- Pulls a hand pump's piston up through a gland, with a lever pinned to its upper end.
- Datum: the piston's valve face; up is positive.
- Piston: an M8 nut clamps its hub, with a washer 16 x 1.6 mm at each end. The upper washer's top is at −0.4 mm and the lower one's underside at −13.6 mm. The nut is 9.2 mm high and tightened to 10 Nm.
- Valve parts with 10.3 mm bores slide on above the face. A DIN 6799 size 8 clip holds them down at +15 mm.
- Gland: 10.1 mm guide and a 10 x 2.5 O-ring, which goes on over the upper end.
- Lever: a 4.95 mm pin at +133 mm, in a slot 10.2 mm wide.
- Loads: 900 N of pull and, separately, 28 Nm of bending at the gland, both rare.
- 84 mm of travel, 60,000 strokes, in oil.
- 8,000 a year.

Bending sets the diameter. At 10 mm the section modulus is 98 mm³, so 28 Nm gives 285 MPa; at 8 mm it would be 557 MPa. Cold-drawn C45 yields at about 500 MPa, so I use 10 mm bright bar. It is turned at both ends, cross-drilled and hard chromed for the seal.

The lower end steps down to an 8 mm stud, threaded M8 over its last 15 mm. Its shoulder at −0.4 mm bears on the upper washer, so the nut clamps the piston against it. A groove 8 mm across at +15 mm takes the clip.

The top 11 mm is necked to 9 mm around the 5 mm pin hole, and a 2 mm cone leads back up to full diameter. The O-ring therefore passes the hole's edges untouched and then climbs a slope of about 14°. The rod ends 7 mm above the pin.

The part in FreeCAD (millimetres):

```python
"""Piston rod."""

import FreeCAD as App
import Part
from FreeCAD import Vector

ROD_D, ROD_L, ROD_TOP = 10, 133, 7  # cold-drawn bar; from the valve face to the pin, and beyond it
TIP_D, TIP_L = 9, 11  # necked, so that the rod seal passes the pin hole untouched
STUD_D = 8
STUD_L = 26
WASHER_SINK = 0.4
CLIP_D, CLIP_W = 8, 1.05  # groove for a DIN 6799 clip
DISC_T = 1.5
SPRING_L = 12
SEAT_T = 1.5
PIN_HOLE = 5
CLIP_Z = DISC_T + SPRING_L + SEAT_T

r, stud, tip, top = ROD_D / 2, STUD_D / 2, TIP_D / 2, ROD_L + ROD_TOP
profile = [
    (0, -STUD_L),
    (stud - 0.9, -STUD_L),
    (stud, 0.9 - STUD_L),
    (stud, -WASHER_SINK),
    (r, -WASHER_SINK),
    (r, CLIP_Z),
    (CLIP_D / 2, CLIP_Z),
    (CLIP_D / 2, CLIP_Z + CLIP_W),
    (r, CLIP_Z + CLIP_W),
    (r, top - TIP_L - 2),
    (tip, top - TIP_L),
    (tip, top - 0.5),
    (tip - 0.5, top),
    (0, top),
    (0, -STUD_L),
]
wire = Part.makePolygon([Vector(x, 0, z) for x, z in profile])
rod = Part.Face(wire).revolve(Vector(0, 0, 0), Vector(0, 0, 1), 360)
pin_hole = Part.makeCylinder(PIN_HOLE / 2, 2 * ROD_D, Vector(0, -ROD_D, ROD_L), Vector(0, 1, 0))

result = rod.cut(pin_hole)
Part.show(result)
```
